An electrician tightens this part to 2.8 Nm from the front of a circuit breaker, with a PZ2 driver or a 1.2 x 6.5 mm flat blade, to press a plate onto a cable. From the front face of the copper strap behind the cable, the plate's front face moves from 8.0 mm (open) to 1.2 mm (shut); the M5 thread that the part turns in is in a sliding cage, whose front is then at 14.2 mm; and a fixed collar with a 7 mm bore, starting at 24.2 mm, must keep the part in. The plate is 1.2 mm thick, cannot turn, has a 2.8 mm hole countersunk to 4 mm on the cable side, and must come back when the part is undone; the pocket is 8.4 mm high, and 2,000,000 are needed a year.

At two million a year the screw is cold headed and its thread rolled.

- **Length:** the shank is 13.1 mm. With the terminal shut, plate and cage front are 13.0 mm apart, so the head just stays clear. Open, shank and 3 mm head take 16.1 of the 16.2 mm up to the collar.
- **Head:** 8 mm across, so it fits the pocket but cannot pass the 7 mm bore. It has a PZ2 cross and a 1.4 mm slot, which gives a 1.2 mm thick blade 0.2 mm of play; a 1.2 mm slot would leave it none, so the blade might not go in.
- **Tip:** a 2.6 mm pip goes through the plate and is spread to 3.8 mm in the countersink. The screw turns freely there and still pulls the plate back.
- **Strength:** shear at the 4.0 mm thread root is 16 x 2,800 / (π x 4.0³) = 223 MPa, close to the steel's limit, so it is to be tested. The neck under the head is 4.1 mm, so it is no weaker than the root.

CAD program (CadQuery, mm):

```python
"""Terminal screw, drawn with its tip already spread in the plate.

Z = 0 is the plate's front face, and Z runs forward to the head.
The screw is headed with a straight pip, 1.5 mm long, which is spread once it is through the plate.
"""

import cadquery as cq

SCREW_D = 5
SCREW_L = 13.1
SCREW_HEAD = 8
SCREW_HEAD_H = 3
PIP = 2.6
NECK = 4.1
CROSS, CROSS_CORE, DRIVE_SLOT = (5, 1, 2.6), (3.6, 2.4), (1.4, 1.4)  # ISO 4757 Z2, with a slot for blades to 1.2 x 6.5
PLATE_T = 1.2


def screw_profile():
    r, neck, pip, head, top = SCREW_D / 2, NECK / 2, PIP / 2, SCREW_HEAD / 2, SCREW_L + SCREW_HEAD_H
    tip = [(0, -PLATE_T), (pip + 0.6, -PLATE_T), (pip, 0.6 - PLATE_T)]
    cone = [(CROSS_CORE[0] / 2, top), (CROSS_CORE[1] / 2, top - CROSS[2] + 0.3), (0, top - CROSS[2] - 0.3)]
    return tip + [(pip, 0), (r, 0), (r, SCREW_L - 1), (neck, SCREW_L - 0.9), (neck, SCREW_L), (head, SCREW_L),
                  (head, top - 0.3), (head - 0.3, top)] + cone


def screw_recess(top):
    long, wide, deep = CROSS
    bottom = cq.Workplane("XY", origin=(0, 0, top - deep))
    return bottom.box(long, wide, deep, centered=(True, True, False)).union(
        bottom.box(wide, long, deep, centered=(True, True, False))
    )


top, (wide, deep) = SCREW_L + SCREW_HEAD_H, DRIVE_SLOT
slot = cq.Workplane("XY", origin=(0, 0, top - deep)).box(2 * SCREW_HEAD, wide, deep, centered=(True, True, False))

result = (
    cq.Workplane("XZ")
    .polyline(screw_profile())
    .close()
    .revolve(360, (0, 0, 0), (0, 1, 0))
    .cut(screw_recess(top))
    .cut(slot)
)
```
